This shaft carries a servo motor's torque through the middle of a robot reducer to two gears at its far end. Datum: the gears' front face, z = 0, counting towards the motor.

- Gears: z = 0 to 7, on centres 36 mm to either side; 36 teeth, module 1.5, 20°, shift −0.5, thinned by 0.03. Ratio 3 to 1; mesh play 0.06 mm.
- The shaft may not pass z = 0 on the far side.
- Passage: 29.5 mm free, up to z = 70, with the shaft entering from the motor's side.
- Motor: face at z = 121.5; shaft 19 mm, 40 long, with a 6 mm key. The shaft must be held endways.
- The builder's motor plates vary a little in depth.
- Torque 4 N m, 17 in a stop; 1,815 rpm.
- 12,000 a year.

A third of 36 is 12 teeth. So few would be undercut, so the profile is shifted out by 0.5, which also keeps the centres at 36. The tips come to 22.5 and pass easily.

The part is turned from 16MnCr5 bar, 113 long. The teeth are carburised, while the hub stays soft for drilling and for grinding its bore true to them. The teeth are full for 14.5 mm, twice the gears' width. The toothed end stands right at z = 0, and the bore is then 1.5 deeper than the motor shaft reaches, so the shaft can be set endways for a plate up to 1.5 too shallow. The fitter must measure each plate's depth and set the shaft from that: at a fixed distance from the motor, a shallow plate would push it past z = 0. The tooth end stays 22.5 across for 28 mm, which lets the hob run out before the 25 mm neck. That neck clears the passage by 2.25.

The hub is 36 across and 39 long, wholly behind the passage. Its bore is 19 H7 and 33 deep, and 5.7 of wall remains over the keyway. The slotting tool runs out into a 10 mm cross hole. An M5 set screw over the key holds the shaft endways. The toothed end has a 7 mm axial hole.

CAD program (FreeCAD, mm):

```python
"""Input pinion. Here z = 0 is the hub's open end and z counts towards the teeth, whose end at 113 is the brief's z = 0."""

import math
import FreeCAD as App
import Part
from FreeCAD import Vector

EDGE, SMALL_EDGE = 0.5, 0.3  # chamfers on edges and lead-ins
DRILL_POINT = 118
MODULE, PRESSURE_ANGLE, BACKLASH = 1.5, 20, 0.03  # the backlash comes off each wheel
PINION_TEETH = 12
SHIFT = 0.5
PINION_TIP_D = MODULE * (PINION_TEETH + 2 + 2 * SHIFT)
HOB_D = 49  # the pinion's gaps run out on this circle
PINION_L, PINION_TEETH_L = 113, 14.5
PINION_HUB_D, PINION_HUB_L, PINION_HUB_EDGE = 36, 39, 1.5
NECK_D, NECK_TOP, NECK_FILLET, NECK_CONE_L = 25, 81, 2, 4
TIP_HOLE_D = 7
TIP_HOLE_L = 10
MOTOR_BORE_D, MOTOR_BORE_L = 19, 33  # H7, for a 19 mm servo motor shaft
KEYWAY_W, KEYWAY_DEPTH = 6, 2.8  # DIN 6885-1
RUN_OUT_HOLE_D, RUN_OUT_HOLE_Z = 10, 31  # the keyway ends in it
SET_SCREW_M = 5
SET_SCREW_Z = 10
SET_SCREW_MOUTH_D = 5.8

ORIGIN, X_AXIS, Y_AXIS, Z_AXIS = Vector(0, 0, 0), Vector(1, 0, 0), Vector(0, 1, 0), Vector(0, 0, 1)


def chamfered(*corners):
    """The points of a half section from its corners: (r, z), or (r, z, chamfer)."""
    points = []
    for k, (r, z, *edge) in enumerate(corners):
        if not edge:
            points.append((r, z))
            continue
        for r1, z1, *_ in (corners[k - 1], corners[(k + 1) % len(corners)]):
            share = edge[0] / math.hypot(r1 - r, z1 - z)
            points.append((r + (r1 - r) * share, z + (z1 - z) * share))
    return points


def half_section(*corners):
    points = [Vector(r, 0, z) for r, z in chamfered(*corners)]
    return Part.Face(Part.makePolygon(points + [points[0]]))


def point_length(d):
    return d / 2 / math.tan(math.radians(DRILL_POINT / 2))


def blind_hole(d, depth, mouth_d):
    """A countersunk hole along +z, with the drilled end below it."""
    # the countersink carries on above z = 0, clear of the surface
    section = half_section(
        (0, -EDGE), (mouth_d / 2 + EDGE, -EDGE), (d / 2, (mouth_d - d) / 2),
        (d / 2, depth), (0, depth + point_length(d)))
    return section.revolve(ORIGIN, Z_AXIS, 360)


def gap_flank(module, teeth, shift, thinning, angle):
    """One side of the tooth gap on +x, as the hob generates it: the points of the root fillet, and those of the involute."""
    pitch_r, slope, corner_r = module * teeth / 2, math.radians(angle), module / 5
    floor = (shift - 1.25) * module
    flat = (math.pi / 4 - 1.25 * math.tan(slope)) * module + thinning / 2 - corner_r * math.tan(math.pi / 4 - slope / 2)

    def rolled(height, across, normal):
        contact = -height * math.tan(normal)
        turn = (across - contact) / pitch_r
        return (pitch_r + height) * math.cos(turn) - contact * math.sin(turn), (pitch_r + height) * math.sin(turn) + contact * math.cos(turn)

    normals = [(math.pi / 2 - slope) * k / 4 for k in range(5)]
    corner = [(floor + corner_r * (1 - math.cos(n)), flat + corner_r * math.sin(n), n) for n in normals]
    height, across, normal = corner[-1]
    flank = [rolled(*corner[-1])]
    while math.hypot(*flank[-1]) < pitch_r + (shift + 1.02) * module:
        height, across = height + module / 8, across + module / 8 * math.tan(slope)
        flank.append(rolled(height, across, normal))
    return [rolled(*p) for p in corner], flank


def tooth_gap(module, teeth, shift, thinning, angle, blank_d):
    root, flank = gap_flank(module, teeth, shift, thinning, angle)
    flank = flank[: next(k for k, p in enumerate(flank) if math.hypot(*p) > blank_d / 2 + module / 50) + 1]
    x, y = flank[-1]

    def gap_side(side):
        edges = []
        for points in (root, flank):
            curve = Part.BSplineCurve()
            curve.interpolate([Vector(px, side * py, 0) for px, py in points])
            edges.append(curve.toShape())
        edges.append(Part.makeLine(Vector(x, side * y, 0), Vector(x + module, side * y, 0)))
        return edges

    outer_end = Part.makeLine(Vector(x + module, y, 0), Vector(x + module, -y, 0))
    bottom = Part.Arc(
        Vector(root[0][0], -root[0][1], 0), Vector(math.hypot(*root[0]), 0, 0), Vector(root[0][0], root[0][1], 0)).toShape()
    return Part.Face(Part.Wire(gap_side(1) + [outer_end] + gap_side(-1)[::-1] + [bottom]))


def hobbed_gap(gap, length, hob_d, blank_d):
    """A gap from z = 0 to length, whose floor runs out along the hob's circle below z = 0."""
    root_r = min(v.X for v in gap.Vertexes)
    sweep_angle = math.degrees(math.acos(1 - (blank_d / 2 - root_r) / (hob_d / 2))) + 3
    straight = gap.extrude(Vector(0, 0, length))
    run_out = gap.revolve(Vector(root_r + hob_d / 2, 0, 0), Vector(0, -1, 0), sweep_angle)
    return straight.fuse(run_out).removeSplitter()


hub_r, neck_r, tip_r, bore_r = PINION_HUB_D / 2, NECK_D / 2, PINION_TIP_D / 2, MOTOR_BORE_D / 2
gap = hobbed_gap(tooth_gap(MODULE, PINION_TEETH, SHIFT, BACKLASH, PRESSURE_ANGLE, PINION_TIP_D), PINION_TEETH_L, HOB_D, PINION_TIP_D)

pinion = half_section(
    (0, MOTOR_BORE_L), (bore_r, MOTOR_BORE_L), (bore_r, 0, EDGE), (hub_r, 0, EDGE), (hub_r, PINION_HUB_L, PINION_HUB_EDGE), (neck_r, PINION_HUB_L),
    (neck_r, NECK_TOP), (tip_r, NECK_TOP + NECK_CONE_L), (tip_r, PINION_L, SMALL_EDGE), (0, PINION_L)).revolve(ORIGIN, Z_AXIS, 360)
neck_foot = [
    e for e in pinion.Edges
    if isinstance(e.Curve, Part.Circle) and abs(e.Curve.Radius - neck_r) < 1e-4 and abs(e.Curve.Center.z - PINION_HUB_L) < 1e-4]
pinion = pinion.makeFillet(NECK_FILLET, neck_foot)

gap = gap.translated(Vector(0, 0, PINION_L - PINION_TEETH_L))
for k in range(PINION_TEETH):
    pinion = pinion.cut(gap.rotated(ORIGIN, Z_AXIS, 360 * k / PINION_TEETH))

tip_hole = blind_hole(TIP_HOLE_D, TIP_HOLE_L, TIP_HOLE_D + EDGE)
pinion = pinion.cut(tip_hole.rotated(ORIGIN, X_AXIS, 180).translated(Vector(0, 0, PINION_L)))

keyway = Part.makeBox(bore_r + KEYWAY_DEPTH, KEYWAY_W, RUN_OUT_HOLE_Z, Vector(0, -KEYWAY_W / 2, 0))
pinion = pinion.cut(keyway)

depth = hub_r - bore_r + RUN_OUT_HOLE_D / 5
run_out_hole = blind_hole(RUN_OUT_HOLE_D, depth, RUN_OUT_HOLE_D + 0.1)
pinion = pinion.cut(run_out_hole.rotated(ORIGIN, Y_AXIS, -90).translated(Vector(hub_r, 0, RUN_OUT_HOLE_Z)))

set_screw_hole = blind_hole(SET_SCREW_M, hub_r - bore_r, SET_SCREW_MOUTH_D)
pinion = pinion.cut(set_screw_hole.rotated(ORIGIN, Y_AXIS, -90).translated(Vector(hub_r, 0, SET_SCREW_Z)))

result = pinion.removeSplitter()
Part.show(result)
```
